Job: carry the control electronics and a safety scanner at the rear of a warehouse robot. Together they weigh under 2 kg. Annual need 200.

In mm, y rearward from the axle, x from the centreline:

- Posts, M6: x ±190, y 285 and 452.
- Scanner, 60 square, stands through at (0, 398). Its bracket hangs underneath and has M3 threads at x ±51, y 383 and 413.
- Computer at (-85, 317): M3, ±71 by ±30.
- Safety controller at (265, 317): M3, ±51; its foot ends at x 321.
- Sounder at (-265, 317): M3, ±28.
- Circuit board, 120 x 80, at (100, 317): pressed-in stand-offs, 4.2 holes, ±55 by ±35.
- A guard wall spans x ±354 at y 363 to 366, on two feet that hold its lower edge 7 above the plate; M3 at x ±175 and ±195, y 348.
- The shell's inner face lies 112 from corner centres (±255, 365). The shell lifts off upwards over the shelf: its open underside lies 104 from the same centres, and its screw flanges and rails reach in to x ±338 and back to y 343.
- The lift comes out upwards ahead of y 270.

Leads must rise from below among the units, in bundles of up to 30.

With so little weight on it, the shelf is mostly a drilling pattern. I laser it from 3 mm 6061. That thickness gives an M3 thread six turns, so the units screw straight into the plate without nuts below.

The plate starts at y 273, which leaves the lift 3 mm. It is 660 mm wide beside the electronics, 9 mm beyond the controller's foot, and widens to 708 from y 349 so that it lies under the guard wall for the wall's whole length. The corners have a 99 mm radius, 13 mm inside the shell. When the shell lifts off, its underside passes the wide part with 5 mm to spare, and its flanges pass the narrow part with 8 mm.

The scanner passes through a 63 mm square window. Two holes of 36 mm take the leads. They sit at x 15 and 185, in the only gaps between computer, board and controller, and have room for an edge lining that still leaves 33 mm. The bracket's and posts' holes are plain clearance holes, because their threads are in the neighbours.

CAD program (CadQuery, mm):

```python
"""Rear shelf."""

import cadquery as cq


def four(x, y, about=(0, 0)):
    """The corners of a rectangle, from its half sizes."""
    return [(about[0] + sx * x, about[1] + sy * y) for sx in (1, -1) for sy in (-1, 1)]


def pair(x, y=0):
    return [(x, y), (-x, y)]


def around(centres, points):
    return [(x + u, y + v) for x, y in centres for u, v in points]


CLEAR = {3: 3.4, 4: 4.5, 5: 5.5, 6: 6.6, 8: 9}  # clearance holes
THIN = 3
CORNER_X, CORNER_Y = 255, 365
SHELF_R, SHELF_EDGE, SHELF_NARROW, SHELF_ROW = 99, 273, (330, 349), 317
POST_X, INNER_POST_Y, OUTER_POST_Y = 190, 285, (401, 452)
SHELF_POSTS = [pair(POST_X, INNER_POST_Y) + pair(POST_X, y) for y in OUTER_POST_Y]  # front, rear
SHELF_CABLE_HOLES, SHELF_CABLE_D = [(185, SHELF_ROW), (15, SHELF_ROW)], 36
SCANNER_Y = 398
SCANNER_W = 60
GUARD_Y = 366
GUARD_FEET = pair(185)
GUARD_SCREWS = [(x + u, GUARD_Y - 18) for x, _ in GUARD_FEET for u in (10, -10)]
CRADLE_SCREWS = four(51, 15)
BOARD_AT = (100, SHELF_ROW)
BOARD_SCREWS = four(55, 35)
COMPUTER = dict(size=(130, 84, 36), m=3, feet=four(71, 30))
SAFETY = dict(size=(90, 84, 40), m=3, feet=pair(51))
SOUNDER = dict(size=(44, 44, 24), m=3, feet=pair(28))
COMPUTER_AT = (-85, SHELF_ROW)
SAFETY_AT = (265, SHELF_ROW)
SOUNDER_AT = (-265, SHELF_ROW)
ON_SHELF = [(COMPUTER, COMPUTER_AT), (SAFETY, SAFETY_AT), (SOUNDER, SOUNDER_AT)]

SHELF_FEET = [p for unit, at in ON_SHELF for p in around([at], unit["feet"])]
SHELF_CRADLE_SCREWS = around([(0, SCANNER_Y)], CRADLE_SCREWS)


def rounded_plate(points, width, depth, radius):
    return (
        cq.Workplane("XY")
        .pushPoints(points)
        .rect(width, depth)
        .extrude(-THIN)
        .edges("|Z")
        .fillet(radius)
    )


def shelf_plate(scanner_y, scanner_w):
    rear = CORNER_Y + SHELF_R
    return (
        cq.Workplane("XY")
        .moveTo(0, (SHELF_EDGE + rear) / 2)
        .rect(2 * (CORNER_X + SHELF_R), rear - SHELF_EDGE)
        .extrude(-THIN)
        .edges("|Z and >Y")
        .fillet(SHELF_R)
        .cut(rounded_plate(pair(SHELF_NARROW[0] + 30, SHELF_NARROW[1] - 100), 60, 200, 6))
        .cut(rounded_plate([(0, scanner_y)], scanner_w + 3, scanner_w + 3, 4))
    )


STANDOFF_D = 4.2

shelf = (
    shelf_plate(SCANNER_Y, SCANNER_W)
    .pushPoints(SHELF_POSTS[1]).hole(CLEAR[6])
    .pushPoints(SHELF_CRADLE_SCREWS).hole(CLEAR[3])
    .pushPoints(SHELF_CABLE_HOLES).hole(SHELF_CABLE_D)
    .pushPoints(SHELF_FEET + GUARD_SCREWS).hole(3)
    .pushPoints(around([BOARD_AT], BOARD_SCREWS)).hole(STANDOFF_D)
)

result = shelf
```
